Background: a bench lamp's post swivels on this part, which stands in a cast pedestal. Heights are from its foot.

- The foot rests on a brass washer 10 mm across.
- The pedestal's bore is 12 mm and ends at 44.6 mm; its lowest 4 mm may not be reamed to size.
- A side screw with a 3.5 mm point reaches in to 4.5 mm from the axis, at 24.6 mm. It must keep the post from lifting out while letting it turn.
- A hardened dowel, 3 mm by 6 mm, is to meet that point and stop the swivel short of a full turn. It must reach 5.7 mm from the axis.
- From 48.6 to 131.6 mm two plates grip it in half-round channels 10 mm across.
- The arm bends it with up to 10.3 N m, in the plane in which the two plates lie.
- 2,000 a year.

Bending governs. The 10 mm stem that the channels need carries 32 × 10,300 / (π × 10³) = 105 MPa, and a 1 mm radius eases the step to the journal. Free-cutting steel 11SMnPb30 bears that and turns quickly from bar.

The journal is 11.92 mm by 44 mm, 0.08 mm smaller than the bore. Its lowest 4 mm tapers by 1 mm a side to clear the unreamed end.

A groove 6 mm wide and 9 mm in diameter leaves 1.25 mm between the side of the screw's point and each wall. Its corners have 1 mm radii, so the floor, on which the point ends, is flat for 4 mm and gives it 0.25 mm of room above and below.

The dowel's hole crosses the groove at right angles to the arm's plane, on the neutral axis of the bending. It is 2.97 mm for a press fit and runs 2 mm deeper than the dowel, to leave room for the reamer's lead. The overall length of 130 mm fills the channels to within 1.6 mm.

The part in CadQuery (millimetres):

```python
"""Spindle."""

from math import radians, sqrt, tan
import cadquery as cq

PEDESTAL_H = 71
BORE_D = 12
BORE_L = 45
SWIVEL_SCREW_H = 51
SPINDLE_D, SPINDLE_L, SPINDLE_R = 10, 130, 1  # length, and the radius at its shoulder and in its groove
JOURNAL_D, JOURNAL_L = BORE_D - 0.08, BORE_L - 1
FOOT_RELIEF, FOOT_L = 1, 4  # the foot tapers, clear of the bore's unreamed end
GROOVE_D, GROOVE_W = 9, 6
DOWEL_HOLE = 2.97
DOWEL_L = 6
DOWEL_TOP = 5.7
DOWEL_ROOM = 2  # under the dowel, for the reamer's lead: the dowel is pressed to its height, not to the floor
THRUST_D = 10
THRUST_T = 1
POINT = tan(radians(31))  # depth of a drill's point over its radius

SPINDLE_FOOT = PEDESTAL_H - BORE_L - (BORE_D - THRUST_D) / 2 * POINT + THRUST_T  # above the bench
GROOVE_AT = SWIVEL_SCREW_H - SPINDLE_FOOT
DOWEL_SEAT = (0, DOWEL_TOP - DOWEL_L, GROOVE_AT)  # on the neutral axis of the arm's moment

# the shoulder's radius runs out at the journal's surface, just short of its lowest point
SHOULDER_RUNOUT = SPINDLE_D / 2 + SPINDLE_R - JOURNAL_D / 2
SHOULDER_H = JOURNAL_L + SPINDLE_R - sqrt(SPINDLE_R**2 - SHOULDER_RUNOUT**2)

spindle = (
    cq.Workplane("XZ")
    .lineTo(0, SPINDLE_L)
    .lineTo(SPINDLE_D / 2, SPINDLE_L)
    .lineTo(SPINDLE_D / 2, JOURNAL_L + SPINDLE_R)
    .tangentArcPoint((JOURNAL_D / 2, SHOULDER_H), relative=False)
    # groove
    .lineTo(JOURNAL_D / 2, GROOVE_AT + GROOVE_W / 2)
    .lineTo(GROOVE_D / 2 + SPINDLE_R, GROOVE_AT + GROOVE_W / 2)
    .tangentArcPoint((-SPINDLE_R, -SPINDLE_R))
    .lineTo(GROOVE_D / 2, GROOVE_AT - GROOVE_W / 2 + SPINDLE_R)
    .tangentArcPoint((SPINDLE_R, -SPINDLE_R))
    .lineTo(JOURNAL_D / 2, GROOVE_AT - GROOVE_W / 2)
    # foot
    .lineTo(JOURNAL_D / 2, FOOT_L)
    .lineTo(JOURNAL_D / 2 - FOOT_RELIEF, 0)
    .close()
    .revolve(360, (0, 0), (0, 1))
)

dowel_hole = (
    cq.Workplane("XY", origin=DOWEL_SEAT)
    .polyline([
        (0, -DOWEL_ROOM - DOWEL_HOLE / 2 * POINT),
        (DOWEL_HOLE / 2, -DOWEL_ROOM),
        (DOWEL_HOLE / 2, DOWEL_L),
        (0, DOWEL_L),
    ])
    .close()
    .revolve(360, (0, 0), (0, 1))
)

result = spindle.cut(dowel_hole)
```
